If an 840 kg robot creeping at 0.3 m/s touches someone, this part must yield while the brakes stop it at 1.5 m/s² after a 0.1 s delay. It surrounds a steel carrier and touch switch. From the flat end face of the vehicle's casing and the floor: the carrier plate is 6 mm thick, centred 43 mm up, and reaches 67.5 mm forward; a steel band 3 mm thick and 36 mm high stands round its edge, and the switch runs round the band, 30 mm high, both centred 55 mm up, its outer face 75.5 mm forward and 267 mm each side of centre. The casing is 587 mm wide with 83.5 mm corner radii. There is room for 620 mm of width and 200 mm forward, between 25 and 100 mm above the floor. 160 a year.

After the switch trips, the vehicle still travels 0.3 × 0.1 + 0.3² / (2 × 1.5) = 0.06 m. The nose reaches 174 mm forward, which leaves about 98 mm of foam ahead of the switch, so the stop itself crushes it by some 60 %. How far it crushes before the switch trips is to be tested. The sides have 36 mm, for glancing contact.

It is skinned foam, poured cold in a mould round plate, band and switch. Holes in the plate fill with foam and key it, so it needs no screws of its own. A poured mould sees little pressure, which suits 160 a year.

The mould parts 43 mm above the floor, at the plate's mid-height. The walls draw in by 1.5° both ways from there. The body spans 30 to 98 mm, sloping to 80 mm at the nose, with 125 mm plan corners and a 5 mm rounded upper rim. Its back follows the casing with a 0.5 mm gap at the parting, and two arms wrap the casing's corners.

The part in CadQuery (millimetres):

```python
"""Bumper. The origin is on the vehicle's centre line, 9.5 ahead of the casing's end face and 43 above the floor; y points forward, z up."""

import math

import cadquery as cq

LENGTH = 1975
WIDTH = 606
HEIGHT = 336
CLEARANCE = 30
CORNER_X, CORNER_Y = 210, 730
SHELL_R = 82
SHELL_T = 1.5
BUMPER_R, BUMPER_BACK, BUMPER_TOP, BUMPER_NOSE, BUMPER_PARTING, BUMPER_DRAFT = 125, 768, 98, 80, 43, 1.5
TONGUE_W, TONGUE_L, TONGUE_T, TONGUE_Y = 240, 116, 6, 823
BUMPER_BOLTS = [(x, 783) for x in (-90, 0, 90)]
BACKING_X, BACKING_R, BACKING_T, BACKING_H, BACKING_END = 259, 50, 3, 36, -13  # a steel band round the plate's edge
RIBBON_T, RIBBON_H, RIBBON_Z = 5, 30, (CLEARANCE + BUMPER_NOSE) / 2 - BUMPER_PARTING  # the switch lies on it at the nose's mid-height
RIBBON_SOCKET, RIBBON_MOUTH = (-BACKING_X - BACKING_T - RIBBON_T / 2, BACKING_END - 32, 0), (11.4, 7.5)
HOOD_R = 87.5
HOOD_T = 2
HOOD_Y = CORNER_Y + HOOD_R + HOOD_T


def bumper_band(offset, t, h):
    """A band on edge that follows the bumper plate's outline at that offset."""

    def block(grow):
        return (
            cq.Workplane("XY", origin=(0, BACKING_END, RIBBON_Z - h / 2))
            .box(2 * (BACKING_X + grow), TONGUE_L / 2 + grow - BACKING_END, h, centered=(True, False, False))
            .edges("|Z and >Y")
            .fillet(BACKING_R + grow)
        )

    return block(offset + t).cut(block(offset))


def make_bumper_backing():
    return bumper_band(0, BACKING_T, BACKING_H)


def make_ribbon_switch():
    (x, mouth, z), (bore, depth) = RIBBON_SOCKET, RIBBON_MOUTH

    def rod(d, start, end):
        return cq.Workplane("XZ", origin=(x, start, z)).circle(d / 2).extrude(start - end)

    return (
        bumper_band(BACKING_T, RIBBON_T, RIBBON_H)
        .union(rod(4, BACKING_END, mouth))
        .union(rod(14, BACKING_END - 6, mouth))
        .cut(rod(bore, mouth + depth, mouth))  # M8 socket
        .union(rod(5, mouth + depth, mouth + 1))
    )


def make_bumper_plate():
    return (
        cq.Workplane("XY")
        .box(TONGUE_W, TONGUE_L, TONGUE_T)
        .union(cq.Workplane("XY").box(2 * BACKING_X, TONGUE_L / 2, TONGUE_T, centered=(True, False, True)))
        .edges("|Z and >Y")
        .fillet(BACKING_R)
        .edges("|Z")
        .filter(lambda e: abs(e.Center().x) < TONGUE_W / 2 + 1)
        .fillet(10)
        .faces(">Z")
        .workplane(origin=(0, 0, 0))
        .pushPoints([(x, y - TONGUE_Y) for x, y in BUMPER_BOLTS])
        .hole(6)
        .pushPoints([(x, TONGUE_L / 2 - 30) for x in range(-210, 211, 60)])
        .hole(25)  # the foam keys in these
    )


def bumper_form():
    r = SHELL_R + SHELL_T + 0.5
    start = math.asin((BUMPER_BACK - CORNER_Y) / r)
    middle = (start + math.pi / 2) / 2
    end_x = CORNER_X + r * math.cos(start)
    mid_x, mid_y = CORNER_X + r * math.cos(middle), CORNER_Y + r * math.sin(middle)

    def half(height):
        return (
            cq.Workplane("XY", origin=(0, 0, BUMPER_PARTING))
            .moveTo(end_x, BUMPER_BACK)
            .lineTo(WIDTH / 2, BUMPER_BACK)
            .lineTo(WIDTH / 2, LENGTH / 2 - BUMPER_R)
            .tangentArcPoint((-BUMPER_R, BUMPER_R))
            .lineTo(BUMPER_R - WIDTH / 2, LENGTH / 2)
            .tangentArcPoint((-BUMPER_R, -BUMPER_R))
            .lineTo(-WIDTH / 2, BUMPER_BACK)
            .lineTo(-end_x, BUMPER_BACK)
            .threePointArc((-mid_x, mid_y), (-CORNER_X, CORNER_Y + r))
            .lineTo(CORNER_X, CORNER_Y + r)
            .threePointArc((mid_x, mid_y), (end_x, BUMPER_BACK))
            .close()
            .extrude(height, taper=BUMPER_DRAFT)
        )

    upper = half(BUMPER_TOP - BUMPER_PARTING)
    lower = half(BUMPER_PARTING - CLEARANCE).mirror("XY", (0, 0, BUMPER_PARTING))
    slope = (
        cq.Workplane("YZ")
        .polyline([(HOOD_Y, BUMPER_TOP), (LENGTH / 2, BUMPER_NOSE), (LENGTH / 2, HEIGHT), (HOOD_Y, HEIGHT)])
        .close()
        .extrude(WIDTH, both=True)
    )

    def on_rim(e):
        centre = e.Center()
        return e.BoundingBox().zmin > BUMPER_NOSE - 1 and (abs(centre.x) > WIDTH / 2 - 3 or centre.y > HOOD_Y + 1)

    return upper.union(lower).cut(slope).edges().filter(on_rim).fillet(5)


result = (
    bumper_form()
    .translate((0, -TONGUE_Y, -BUMPER_PARTING))
    .cut(make_bumper_plate())
    .cut(make_bumper_backing())
    .cut(make_ribbon_switch())
)
```
